The left side of a robotic mower's body needs a removable cover, 300 a year. Datum: x back from the drive axle, y out from the centre line, z up from the ground.

- Below: M6 threads facing down at y 205, x -90, 160 and 350. The seat is at z 108.
- Above: brackets lean inward by 31°. The cover's outer face there passes y 274 at z 312. M6 threads at x -60 and 275 (z 388) and x 690 (z 366). The roof's screws go through the cover into the first two.
- The drive unit is already in place, its axis at x 0, z 218. It has 180 mm flanges at y 229–253 and 317–341. Between them it is 178 mm wide and 157 mm high. The cover must pass over it.
- Rear tyre: 360 x 138 mm at x 593, y 400, z 180. It steers 35° and rocks 8°.
- The tail cover's edge starts at x 748. The roller begins at y 330. It and the rear wheel are fitted after the cover.
- A hand may push with 300 N. Outdoors.

The cover has to follow an upright side, a leaning shoulder and a seat underneath. One sheet with two bends does all three, so it is laser-cut and folded from 1.52 mm HC420LA. The bends also stiffen it as far back as x 388, and no press tool is needed.

The foot turns in under the frame and takes three screws. The shoulder leans 31° and takes three more, of which the front two also hold the roof.

The drive unit passes a window 188 x 183 mm, only 1.5 mm larger in height at each side than the flanges. The window's middle is 4.5 mm below the axle. The cover is held 4.5 mm high while it passes the outer flange, and then drops. This leaves 6 mm of flat steel under the shoulder's bend; a centred window would leave under 2 mm.

Behind x 388 the upright side is cut away, and the shoulder is arched up to z 358 for the steering, rocking tyre. The panel ends at x 745, clear of the tail.

Behind x 388 no bend is left, and in DC01 the flat shoulder would be too weak for the hand. Take it as a strip 96 mm wide, held stiffly at x 388 and at the rear bracket 300 mm further on. 300 N in its middle gives 300 x 300 / 8 = 11 250 N mm on 37 mm³, about 300 MPa, and DC01 may yield from 140 MPa. A fold along the top edge alone would not do, as the strip would twist about it and the free lower edge would still bend. The panel is therefore of HC420LA, which yields from 420 MPa and takes the same two bends. Little is to spare. A hand at x 488 loads the strip's end most: 300 x 300 x 4 / 27 = 13 300 N mm at x 388, about 360 MPa. Over the arch the shoulder is only 63 mm wide and has 24 mm³. There 300 N on a single point at x 505 would give 10 200 N mm, about 420 MPa; spread over a hand's 80 mm it gives about 7500 N mm, or 310 MPa. The shoulder gives by about 7 mm under the hand and springs back.

A hand hole and two air slots lie in the shoulder. Edges are broken by 0.3 mm before powder coating.

CAD program (build123d, mm):

```python
"""Left panel. x and z are the brief's; the left side lies at negative y."""

import math
from build123d import *

SKIN_T = 1.52  # HC420LA: behind the bends the flat shoulder takes a hand's push
TUB_T = 1.9
EDGE_BREAK = 0.3  # on the cut edges of sheet that a hand meets; blanks too large to tumble are brushed
TUBE = 31.75
CLEAR = {3: 3.4, 4: 4.5, 5: 5.5, 6: 6.6, 8: 9, 10: 11, 12: 13.5}  # clearance holes
X = Vector(1, 0, 0)
Z = Vector(0, 0, 1)


def sin(degrees):
    return math.sin(math.radians(degrees))


def cos(degrees):
    return math.cos(math.radians(degrees))


def tan(degrees):
    return math.tan(math.radians(degrees))


DRUM_R = 168
STUD_H = 50
AXLE_Z = DRUM_R + STUD_H
BODY_Y, SHOULDER_Z, LEAN_IN = 274, 312, 31  # half width; above the shoulder the sides lean in
ROOF_TAIL = (781, 404)
TAIL_FOOT = (749, 128)
TAIL_LEAN = 5
TAIL_BEVEL = 24
SIDE_NOSE_X, WINDOW_DROP = -150, 4.5
ARCH = [(388, 315), (388, 330), (425, 358), (505, 358), (550, 315), (668, 315), (692, 331), (800, 331)]  # x, z: clears the tyre at full lock and full rock
RAIL_Y = 205
LOW_Z = 110
BRACKET_X = (-60, 275, 690)
BRACKET_SCREWS_Z = (366, 388)
SILL_SCREWS_X = (-90, 160, 350)
FLANGE_D = 180


def drill(points, way, d, depth):
    """Holes in the part being built."""
    add([Solid.make_cylinder(d / 2, depth, Plane(origin=Vector(p), z_dir=Vector(way))) for p in points], mode=Mode.SUBTRACT)


def strip(path, t, r):
    """Section of bent sheet: it lies to the left of the path, with inside radius r at each corner."""
    points = [Vector(p) for p in path]
    ways = [(b - a).normalized() for a, b in zip(points, points[1:])]
    faces = []
    for offset in (0, t):
        edges, last = [], points[0] + Z.cross(ways[0]) * offset
        for p, a, b in zip(points[1:], ways, ways[1:]):
            hand = math.copysign(1, a.cross(b).Z)
            radius, inward = r + t * (hand > 0), (b - a).normalized()
            centre = p + inward * (radius / cos(a.get_angle(b) / 2))
            radius -= hand * offset
            start, end = (centre - Z.cross(w) * (hand * radius) for w in (a, b))
            edges += [Edge.make_line(last, start), Edge.make_three_point_arc(start, centre - inward * radius, end)]
            last = end
        faces.append([*edges, Edge.make_line(last, points[-1] + Z.cross(ways[-1]) * offset)])
    ends = [Edge.make_line(p, p + Z.cross(w) * t) for p, w in ((points[0], ways[0]), (points[-1], ways[-1]))]
    face = Face(Wire([*faces[0], ends[1], *faces[1], ends[0]]))
    return face if face.normal_at().Z > 0 else -face


def side_at(z, side=1, x=0.0):
    """A point on the outer face of a side panel's shoulder."""
    return Vector(x, side * (BODY_Y - (z - SHOULDER_Z) * tan(LEAN_IN)), z)


def side_normal(side):
    return Vector(0, side * cos(LEAN_IN), sin(LEAN_IN))


def tail_x(z):
    """The tail's outer face."""
    return TAIL_FOOT[0] + (z - TAIL_FOOT[1]) * tan(TAIL_LEAN)


SILL_Z = LOW_Z - TUB_T - SKIN_T


def left_panel_blank():
    top = ROOF_TAIL[1] + 8
    edge = lambda z: tail_x(z) - TAIL_BEVEL * sin(45) - 3  # 3 mm ahead of the tail's bevel
    shoulder = Plane(origin=side_at(SHOULDER_Z, -1), x_dir=X, z_dir=side_normal(-1))
    up = lambda z: (z - SHOULDER_Z) / cos(LEAN_IN)
    with BuildPart() as panel:
        with BuildSketch(Plane.YZ.offset(SIDE_NOSE_X)):
            add(strip([(side_at(top, -1).Y, top), (-BODY_Y, SHOULDER_Z), (-BODY_Y, SILL_Z), (TUBE / 2 - RAIL_Y, SILL_Z)], SKIN_T, SKIN_T))
        extrude(amount=ROOF_TAIL[0] - SIDE_NOSE_X)
        with BuildSketch(Plane.XZ):  # wheel arch, and the window that the drive unit passes
            with Locations((ARCH[0][0], SILL_Z - 1)):
                Rectangle(500, ARCH[0][1] - SILL_Z, align=Align.MIN)
            with Locations((0, AXLE_Z - WINDOW_DROP)):
                RectangleRounded(FLANGE_D + 8, FLANGE_D + 3, 10)
        extrude(amount=BODY_Y + 1, mode=Mode.SUBTRACT)
        with BuildSketch(shoulder):
            Polygon((SIDE_NOSE_X, up(378)), (BRACKET_X[0] - 30, up(top)), (SIDE_NOSE_X, up(top)), align=None)
            with Locations(*[(x, up(BRACKET_SCREWS_Z[1])) for x in BRACKET_X[:2]], (BRACKET_X[2], up(BRACKET_SCREWS_Z[0]))):
                Circle(CLEAR[6] / 2)
            Polygon((ARCH[0][0], -5), (ARCH[-1][0], -5), *[(x, up(z)) for x, z in ARCH[:0:-1]], align=None)
            with Locations((650, up(339))):  # hand hole
                SlotOverall(48, 24)
            with Locations(*[(262, up(z)) for z in (324, 333)]):  # air slots
                SlotOverall(56, 5)
        extrude(amount=-SKIN_T, mode=Mode.SUBTRACT)
        with BuildSketch(Plane.XZ):
            Polygon((edge(SHOULDER_Z), SHOULDER_Z - 20), (900, SHOULDER_Z - 20), (900, top + 5), (edge(SHOULDER_Z), top + 5), align=None)
        extrude(amount=BODY_Y + 1, mode=Mode.SUBTRACT)
        drill([(x, -RAIL_Y, SILL_Z) for x in SILL_SCREWS_X], Z, CLEAR[6], SKIN_T)
    return panel.part


blank = left_panel_blank()
t = SKIN_T
holes = ()

with BuildPart() as body:
    add(blank)
    sides = {}
    for face in body.faces():
        for edge in face.edges():
            if edge.length > 3 * t and (not edge.is_closed or round(2 * edge.radius, 1) in holes):
                sides.setdefault(edge, []).append(face.normal_at(edge @ 0.5))
    chamfer([edge for edge, normals in sides.items() if abs(normals[0].dot(normals[-1])) < cos(45)], EDGE_BREAK)

result = body.part
```
